- Joins a tilting model hand to its table stand; indoors, 30 a year.
- Datum: centre of the wrist pin. The pin lies along x; y points to the palm side, z up.
- Palm: two lugs with inner faces 44.5 mm apart, 28 mm deep, on a 7.8 mm pin. The palm's underside is 11.5 mm above the pin.
- A heel stands 3.25 mm proud of each lug's inner face, behind the pin, between R8.6 and R12.5, from level to 30° below. It is cut off upright at y = −8.6, so that it passes the barrel as the palm is lowered.
- The hand must stop at 27° forward and 32° back, and hold 0.15 N m between, or 0.25 N m when the hand is held level, by two 7.5 × 3.5 mm O-rings on the pin.
- Stand: socket 44.5 × 28.5 mm, narrowed by guides to 44.1 × 28.1, mouth at z = −22.5, 40 mm deep. Its long walls are undercut 0.75 mm over the lowest 3 mm, under a sloping roof.
- Stop load: 3.7 N m. The 108 g stand must hang on when lifted, yet pull off by hand.

The block has to be a bearing, two stops and a snap fit at once. PLA, printed on its side, gives a round barrel and layers that run along the snap leaves.

- **Body:** 44 × 28 mm, which leaves 0.05 mm a side in the guides and 0.25 mm at each lug.
- **Bearing:** an R8.3 barrel passes 3.2 mm under the palm. Its bore is reamed to 8 mm. A 13 mm gland, 3.8 deep, in each side squeezes a ring by (3.5 − 2.6) = 0.9 mm.
- **Forward stop:** the front shoulder rises 5.8 mm above the pin's centre and its front edge meets the palm's underside at 27°.
- **Back stop:** a notch in each side, 3.55 mm deep, lets the heel swing 32°.
- **Snap:** two leaves, 1.5 mm thick and 20 long, carry 0.75 mm barbs. Passing the socket's guides bends them 0.7 mm, about 0.55% strain. The barbs' backs slope at 30°, so a firm pull frees them.

The part in build123d (millimetres):

```python
"""Wrist block. Built round the middle of the wrist pin. Its raised shoulder stops the palm in front, and two notches stop the palm's heels behind."""

import math
from typing import NamedTuple
from build123d import *

COLUMN_TOP = 44.5
SOCKET_DEPTH = 40
LEAF_T, LEAF_L, LEAF_SLIT = 1.5, 20, 1.6
BARB = 0.75
BARB_RAMP = 2.5
BARB_TOP = 3.2
BARB_SLOPE = 30
WRIST_Z = 67
BLOCK_W, BARREL_R = 44, 8.3
WRIST_BACK, WRIST_FORWARD = 32, 27  # at these stops the hand still stands on a slope of 10 degrees
HEEL_W, HEEL_R, HEEL_SPAN = 3.25, 12.5, 30
PALM_T = 28
PALM_LIFT = 11.5  # its underside above the wrist pin
WRIST_BORE = 8
SWING_PLAY = 0.3  # round whatever swings past a wall
LEAD_IN, BORE_LEAD_IN = 0.5, 0.3  # on the two ends of the foot; on the bore and the glands
DRILL_POINT = 118  # leaves the floor of each O-ring's gland


class Brake(NamedTuple):
    """The O-ring of one kind of joint, and its gland."""
    inside: float
    cord: float
    gland: float
    depth: float  # of the gland's wall


# The two rings together slip at 0.49 N m at a friction of 0.6, or at 0.36 on a pin printed 0.25 under.
# The hand's weight, with a 20 g load, asks for 0.15 N m at most, or 0.25 when held level
WRIST_BRAKE = Brake(7.5, 3.5, 13, 3.8)
HANGING = (Align.CENTER, Align.CENTER, Align.MAX)


def polar(radius, angle):
    """A point of a side profile (y, z), at an angle from straight up toward the palm side."""
    return radius * math.sin(math.radians(angle)), radius * math.cos(math.radians(angle))


def sector(inner, outer, start, end):
    """Part of a ring round a pin, as a side profile."""
    half = (start + end) / 2
    with BuildSketch(Plane.YZ) as profile:
        with BuildLine():
            ThreePointArc(polar(inner, start), polar(inner, half), polar(inner, end))
            Line(polar(inner, end), polar(outer, end))
            ThreePointArc(polar(outer, end), polar(outer, half), polar(outer, start))
            Line(polar(outer, start), polar(inner, start))
        make_face()
    return profile.sketch


def mirrored(half):
    """The corners of an outline that is symmetric about its sketch's upright axis, from those of one half."""
    return [*half, *[(-across, up) for across, up in reversed(half)]]


def eye(bore, width):
    """A round bore for a pin, with a lead-in at both ends."""
    radius, end = bore / 2, width / 2
    half = [(end, 0), (end, radius + BORE_LEAD_IN), (end - BORE_LEAD_IN, radius)]
    with BuildPart() as bored:
        with BuildSketch():
            Polygon(*mirrored(half), align=None)
        revolve(axis=Axis.X)
    return bored.part


def gland(brake, width):
    """The counterbore for an O-ring in the +x side of the block, with a lead-in."""
    radius, face = brake.gland / 2, width / 2
    point = face - brake.depth - radius / math.tan(math.radians(DRILL_POINT / 2))
    with BuildPart() as bored:
        with BuildSketch():
            Polygon((point, 0), (face, 0), (face, radius + BORE_LEAD_IN), (face - BORE_LEAD_IN, radius),
                    (face - brake.depth, radius), align=None)
        revolve(axis=Axis.X)
    return bored.part


def barb_back(height):
    """The length in which the back of a barb falls by this height."""
    return height / math.tan(math.radians(BARB_SLOPE))


face, foot = PALM_T / 2, COLUMN_TOP - SOCKET_DEPTH - WRIST_Z
with BuildPart() as block:
    Box(BLOCK_W, PALM_T, -foot, align=HANGING)
    # Leaves and barbs
    with BuildSketch(Plane.YZ):
        Polygon((face, foot), (face + BARB, foot + BARB_RAMP), (face + BARB, foot + BARB_TOP), (face, foot + BARB_TOP + barb_back(BARB)), align=None)
        mirror(about=Plane.YZ)
    extrude(amount=BLOCK_W / 2, both=True)
    chamfer(block.edges().group_by(Axis.Z)[0].filter_by(Axis.Y), LEAD_IN)
    with BuildSketch(Plane.YZ):
        with Locations((0, foot)), GridLocations(PALM_T - 2 * LEAF_T - LEAF_SLIT, 0, 2, 1):
            SlotOverall(2 * LEAF_L, LEAF_SLIT, rotation=90)
    extrude(amount=BLOCK_W / 2, both=True, mode=Mode.SUBTRACT)
    # Raised shoulder on the palm side
    forward = math.radians(WRIST_FORWARD)
    rise = (PALM_LIFT - face * math.sin(forward)) / math.cos(forward)
    Box(BLOCK_W, face, rise, align=(Align.CENTER, Align.MIN, Align.MIN))
    # Barrel and bore
    Cylinder(BARREL_R, BLOCK_W, rotation=(0, 90, 0))
    add(eye(WRIST_BORE, BLOCK_W), mode=Mode.SUBTRACT)
    # In each side a gland, and the notch for a heel
    notch = sector(BARREL_R, HEEL_R + SWING_PLAY, -90 - HEEL_SPAN - WRIST_BACK, -90)
    for side in (-1, 1):
        add(gland(WRIST_BRAKE, BLOCK_W), rotation=(0, 0, 90 - 90 * side), mode=Mode.SUBTRACT)
        extrude(Pos(X=side * BLOCK_W / 2) * notch, amount=HEEL_W + SWING_PLAY, dir=(-side, 0, 0), mode=Mode.SUBTRACT)

result = block.part
```
